A trolley plate hangs 80 mm from the face of its beam, but the track roller on it needs a mounting face 72 mm from the beam. Please design what goes between, one at each end of the plate; 24 a year.

Measure from the trolley's end, along the rail's centre line. The roller's 60 mm hub is centred at 65, with four M10 bolts on a 42 mm circle, two of them on the line. A buffer block is held by two M10 screws at 15.5, 18 either side of the line. A switch bracket, 6 mm thick, stands on the same face from 113 to 137, between 9 and 15 above the line.

The roller carries 4.3 kN, 50 mm out from the face. The buffer can push 12 kN along the rail, 31 mm out. Outdoor use.

The gap to fill is 80 - 72 = 8 mm, so 8 mm S235 plate does it as cut, with no machining. Thicker bearing hubs would be special parts, and a thicker trolley plate would be heavy over its whole length.

The pad is 145 x 66 mm with 4 mm corners. That gives the 60 mm hub 3 mm on either side and carries the switch bracket, which ends at 137 mm. Six 11 mm holes let the M10 bolts pass through from the trolley plate behind.

Its outer end lies flush with the trolley plate's, so the fillet weld runs round the other three sides, about 345 mm; the flush joint gets a thin sealing run against rust. The buffer's 12 kN puts about 12 MPa of shear on a 3 mm throat. The overturning moment at the seam, 12 kN x (31 + 8) mm, is 3.2 kN across the pad's length; the two long seams, 137 mm each, take it alone at about 25 MPa. It is laser-cut and powder coated with the trolley.

The model, in CadQuery:

```python
"""Trolley pad."""

import cadquery as cq

CLEAR = {3: 3.2, 4: 4.5, 5: 5.5, 6: 6.6, 8: 9, 10: 11, 12: 13.5, 16: 17.5, 20: 24}
MODULE = 2500
BEAM_IN = MODULE + 90  # x of a side beam's inner face
ROLLER_BOLTS = [(21, 0), (0, 21), (-21, 0), (0, -21)]
ROLLER_END = 65  # from the end of a carriage
CHEEK_GAP = 72
BUFFER_PLATE = (60, 58, 25)
BUFFER_SCREW = 18
WIPER_T = 3
TROLLEY_T = 10
TROLLEY_U = BEAM_IN - MODULE
PAD_L, PAD_W, PAD_T = 145, 66, TROLLEY_U - TROLLEY_T - CHEEK_GAP  # it brings roller, buffer and switch up to the rail


def around(centre, points):
    return [(centre[0] + x, centre[1] + y) for x, y in points]


def roller_holes(centres):
    return [hole for centre in centres for hole in around(centre, ROLLER_BOLTS)]


def buffer_holes(ends, rail):
    """The screws of the buffer plates at a carriage's two ends."""
    inset = WIPER_T + BUFFER_PLATE[2] / 2
    return [(along, rail + off) for along in (ends[0] + inset, ends[1] - inset) for off in (-BUFFER_SCREW, BUFFER_SCREW)]


pad = (
    cq.Workplane("XY")
    .box(PAD_L, PAD_W, PAD_T, centered=(False, True, True))
    .edges("|Z")
    .fillet(4)
    .faces(">Z")
    .workplane(origin=(0, 0, 0))
    .pushPoints(roller_holes([(ROLLER_END, 0)]) + buffer_holes((0, PAD_L), 0)[:2])
    .hole(CLEAR[10])
)

result = pad
```
